A disc spring clamps the yoke of a centrifuge rotor to its stem, and this part passes the spring's 11 kN on to the yoke. Measure from the yoke's top face. The stem's 40 mm shank stands 3 mm above that face, and an M24 thread continues upward. The spring is 50 mm outside, 25.4 mm inside, 3.3 mm high when squeezed, and bears downward at its outer edge. A nut flange, 53 mm across and 3.5 mm thick, presses on it from 10.8 mm up; a spanner must still reach the nut's hexagon between 15 and 35 mm. The spring has to stay centred and shielded. Wet cleaning and steam at 121 °C are routine. Make 600 a year.

The load is modest and the shape is round, so this is turned 6061-T6. It bears on the yoke between diameters of 40.2 and 60 mm: 11,000 N over 1,560 mm² is 7 MPa.

The recess underneath is 4 mm deep, 1 mm more than the shank stands up, so the force goes into the yoke and never into the stem. The spring sits 7.5 mm up in a 50.4 mm nest that centres it. Its outer edge lies over the bearing ring, so the thin web inside, with its 25 mm hole for the thread, carries almost nothing.

Above the nest the cup opens to 55 mm, 1 mm clear all round the nut's flange. Its wall rises to 17.5 mm, which shields the spring and leaves most of the hexagon open to the spanner. The outside bulges gently from 60 to 64 mm.

CAD program (OpenSCAD, mm):

```openscad
// Collar.

$fn = 180;

BREAK = 0.5;  // the usual chamfer
COLLAR_H = 17.5;
COLLAR_R = 32;
COLLAR_LIP_R = 30;
CUP_D = 55;

// the nest guides the disc spring
RECESS_D = 40.2;
RECESS_H = 4;
WEB_D = 25;
CUP_Z = 7.5;
NEST_D = 50.4;
NEST_H = 2.5;

COLLAR_CUP = [
    [CUP_D / 2 + BREAK, COLLAR_H],
    [CUP_D / 2, COLLAR_H - BREAK],
    [CUP_D / 2, CUP_Z + NEST_H],
    [NEST_D / 2, CUP_Z + NEST_H],
    [NEST_D / 2, CUP_Z],
    [WEB_D / 2, CUP_Z]
];

// arc from the lower lip over the full radius to the upper lip
function barrel(steps = 32) =
    let (
        bulge = COLLAR_R - COLLAR_LIP_R,
        r = (pow(COLLAR_H / 2, 2) + pow(bulge, 2)) / (2 * bulge),
        half = asin(COLLAR_H / 2 / r)
    )
    concat(
        [[COLLAR_LIP_R, 0]],
        [for (i = [1 : steps - 1])
            let (a = half * (2 * i / steps - 1))
            [COLLAR_R - r + r * cos(a), COLLAR_H / 2 + r * sin(a)]],
        [[COLLAR_LIP_R, COLLAR_H]]
    );

module collar() {
    rotate_extrude()
        polygon(concat(
            barrel(),
            COLLAR_CUP,
            [
                [WEB_D / 2, RECESS_H],
                [RECESS_D / 2, RECESS_H],
                [RECESS_D / 2, 0]
            ]
        ));
}

collar();
```
